A detachable wing must be kept from sliding off its joiner tube. This part is fixed to the wing and reaches into a socket in the fuselage, where a screw from below holds it. The crew undoes that screw after every flying day.

Datum: the screw's axis and the top of the socket's floor plus 0.25 mm; y points outboard.

- Socket: passage 10.5 wide and 5.5 high, from y = -5 to 9, open at its inner end.
- Screw: M3 x 6, its head's seat 2 mm below the datum.
- Wing's end rib: plywood, y = 9.2 to 11.2, opening cut to suit; the foam core behind it is cut away there.
- Pull: about 25 N along y, from a 0.17 kg wing at 15 g. No lift.
- It must enter easily by feel.
- 120 a year, two per aircraft.

The screw is turned often, so its thread should be metal: a metal M3 insert, 4 mm long, pressed in from below. The body round it is printed in PA12, which gives bar, flange and stepped hole at once.

The bar is 10 x 5 mm and has 0.25 mm play on each side in the socket. That leaves 3 mm of nylon beside the insert and 1 mm over it. A 3.4 mm hole goes on through the top. The screw's 6 mm less the 2 mm of floor and play gives 4 mm in the thread, the insert's full length.

The bar ends at y = -5, level with the socket, and a 0.8 mm chamfer round its end finds the passage. At the other end a flange, 18 mm wide and 1.5 mm thick, lies on the rib's outboard face. When the wing pulls away, the rib presses on the flange, and the load doesn't hang on a glue line in shear.

CAD program (build123d, mm):

```python
"""Root tab. Reaches from the wing into the stub, where the wing screw holds it. Its origin is on the screw."""

from build123d import *

BULKHEAD = 2
ROOT_Y = 110
ROOT_GAP = 0.2
TAB = (10, 5, 14)
TAB_SCREW_Y = 101
LOW = (Align.CENTER, Align.CENTER, Align.MIN)


def slab(x0, x1, y0, y1, z0, z1):
    return Solid.make_box(abs(x1 - x0), abs(y1 - y0), abs(z1 - z0), Plane((min(x0, x1), min(y0, y1), min(z0, z1))))


shoulder = ROOT_Y + ROOT_GAP + BULKHEAD - TAB_SCREW_Y
with BuildPart() as tab:
    add(slab(-TAB[0] / 2, TAB[0] / 2, ROOT_Y - TAB[2] - TAB_SCREW_Y, shoulder, 0, TAB[1]))
    chamfer(tab.faces().sort_by(Axis.Y)[0].edges(), 0.8)
    add(slab(-TAB[0] / 2 - 4, TAB[0] / 2 + 4, shoulder, shoulder + 1.5, -2, TAB[1] + 2))
    Cylinder(2, 4, align=LOW, mode=Mode.SUBTRACT)
    Cylinder(1.7, TAB[1], align=LOW, mode=Mode.SUBTRACT)

result = tab.part
```
